The mast of a boat's sensor lift is two upright channels side by side. This part ties their rear flanges together at the height where the mast is held to the deck. Measure from the midpoint between the lower pair of threads.
- Flange faces are flush with each other, with M5 threads at 60 mm either side, at heights 0 and 54. Screws go in from behind.
- Side load on the lowered sensor tries to slide one channel along the other: allow 460 N up or down across this part.
- A hood begins 82 mm above the datum; stay below it.
- Outdoors in salt spray, and as light as is sensible.
- 60 a year, with no tooling.

The load is shear across a 120 mm gap, so a flat sheet does the work and only has to be kept from buckling. I use 3.42 mm 5052-H32, lasered, folded, drilled and anodised. It is 137 mm wide and 88 high, with a 16 mm lip turned back along the top and bottom to stiffen the long edges. Its top stays 7 mm under the hood.

Two triangular windows take out the middle and leave one diagonal, about 8.6 mm wide. If that diagonal carried all 460 N, at 27 degrees to the horizontal, it would see 1,000 N on 29 mm², or 34 MPa. That is under a fifth of yield, so the windows are free weight. The four holes are 5.5 mm, enough to take up the spread between two bolted channels.

The model, in FreeCAD:

```python
"""Rear brace. The brief's datum lies at x = 0, y = 65, z = 214 here; z is up and +y points to the rear."""

import FreeCAD as App
import Part
from FreeCAD import Vector

SHEET, SHEET_R = 3.42, 4.3
CLEAR = {3: 3.4, 4: 4.5, 5: 5.5, 6: 6.6}  # ISO 273 medium
FLANGE_Y = 65
TIE_X = 60
TIE_ZS = (214, 268, 298, 378, 540)
BRACE_ZS = TIE_ZS[:2]
PLATE_X = 68.5
BRACE_LOW, BRACE_TOP, BRACE_LIP, BRACE_WINDOW = 201, 289, 16, (48, 221, 271)
FAR = 300


def rounded_block(x, y, low, top, r):
    """A block from -x to x, with its two long edges at y rounded."""
    block = Part.makeBox(2 * x, BRACE_LIP, top - low, Vector(-x, y, low))
    edges = [e for e in block.Edges if abs(e.Length - 2 * x) < 1e-4 and abs(e.CenterOfMass.y - y) < 1e-4]
    return block.makeFillet(r, edges)


tip, (w, low, top) = FLANGE_Y + BRACE_LIP, BRACE_WINDOW
outside = rounded_block(PLATE_X, FLANGE_Y, BRACE_LOW, BRACE_TOP, SHEET_R + SHEET)
inside = rounded_block(PLATE_X + 1, FLANGE_Y + SHEET, BRACE_LOW + SHEET, BRACE_TOP - SHEET, SHEET_R)
brace = outside.cut(inside)

# free corners of the two lips
corners = [
    e for e in brace.Edges
    if abs(e.CenterOfMass.y - tip) < 1e-4 and abs(abs(e.CenterOfMass.x) - PLATE_X) < 1e-4
]
brace = brace.makeFillet(2, corners)

for window in ([(-w, low + 5), (w - 9, top), (-w, top)], [(w, top - 5), (9 - w, low), (w, low)]):
    points = [Vector(x, 0, z) for x, z in window]
    prism = Part.Face(Part.makePolygon(points + points[:1])).extrude(Vector(0, FAR, 0))
    prism = prism.makeFillet(3, [e for e in prism.Edges if abs(e.Length - FAR) < 1e-4])
    brace = brace.cut(prism)

for z in BRACE_ZS:
    for s in (-1, 1):
        brace = brace.cut(Part.makeCylinder(CLEAR[5] / 2, FAR, Vector(s * TIE_X, 0, z), Vector(0, 1, 0)))

result = brace
Part.show(result)
```
